Each leg of a small walking toy is a flat plate, 0.5 mm thick, that swings on a 1.6 mm steel cross pin some 47 mm above the floor. On its own the plate would flop sideways, so it needs a bearing fixed to it. Measured from the toy's middle plane, the plate is centred at 5 mm, the other leg's bearing meets this one at the middle, and the clothing's inner face is at about 10.2 mm. Outside the plate the bearing also carries a coil spring of 3.5 mm inside diameter that takes up about 4 mm along the pin. The leg swings several times a second under a fraction of a newton, with a drop of oil. Two per toy makes 80,000 a year.

Length is what keeps a thin leg square. The bush runs 9.7 mm along the pin, and with a bore of 1.7 mm the 0.1 mm of play lets the leg lean by only 0.6°. A bare hole in the 0.5 mm plate with the same play would let it lean by about 9°.

- **Outside the plate:** a head 3.2 mm across and 4.6 mm long carries the spring with 0.15 mm of room all round, and ends just short of the clothing.
- **Inside:** a 2.4 mm shank reaches to 0.15 mm from the middle plane, so that the two bushes space the legs.
- **Fixing:** the shank is upset into a 3.2 mm bead behind the plate, which grips it against the head.

Brass C260 runs well on steel and is soft enough to upset without cracking. Heading the blank and piercing it wastes far less metal than turning. The outer mouth of the bore is flared by 0.3 mm.

CAD program (OpenSCAD, mm):

```openscad
/*
Hip bush. An eyelet that keeps a leg square on the cross pin, spaces it and carries its spring; it is upset into a bead behind the leg.
z runs outward along the pin from the plate's outer face, which lies 5.25 mm from the toy's middle plane.
*/

$fn = 96;
eps = 0.01;

PIN_BODY = 1.6;  // the cross pin
LEAD_IN = 0.3;
LEG_Y = 5;
LEG_T = 0.5;
LEG_PLAY = 0.15;
BUSH_D = 2.4;
BUSH_BORE = PIN_BODY + 0.1;
BUSH_HEAD = [3.2, 4.6];  // diameter, height
BUSH_BEAD = [3.2, 0.3];  // diameter, height

module rivet_head(diameter, height) {
    r = min(0.7 * height, 0.4);
    rotate_extrude()
        hull() {
            square([diameter / 2, height - r]);
            square([diameter / 2 - r, height]);
            translate([diameter / 2 - r, height - r])
                circle(r);
        }
}

BUSH_L = LEG_Y + LEG_T / 2 - LEG_PLAY;
BUSH_BLANK_L = BUSH_L + BUSH_BEAD[1] * (pow(BUSH_BEAD[0], 2) - pow(BUSH_D, 2)) / (pow(BUSH_D, 2) - pow(BUSH_BORE, 2));
fitted = true;

module bush() {
    length = fitted ? BUSH_L : BUSH_BLANK_L;
    difference() {
        union() {
            translate([0, 0, -length])
                cylinder(h = length + eps, d = BUSH_D);
            rivet_head(BUSH_HEAD[0], BUSH_HEAD[1]);
            if (fitted)
                translate([0, 0, -LEG_T - BUSH_BEAD[1]])
                    cylinder(h = BUSH_BEAD[1], d = BUSH_BEAD[0]);
        }
        translate([0, 0, -length - eps])
            cylinder(h = length + BUSH_HEAD[1] + 2 * eps, d = BUSH_BORE);
        translate([0, 0, BUSH_HEAD[1] - LEAD_IN])
            cylinder(h = LEAD_IN + eps, r1 = BUSH_BORE / 2, r2 = BUSH_BORE / 2 + LEAD_IN + eps);
    }
}

bush();
```
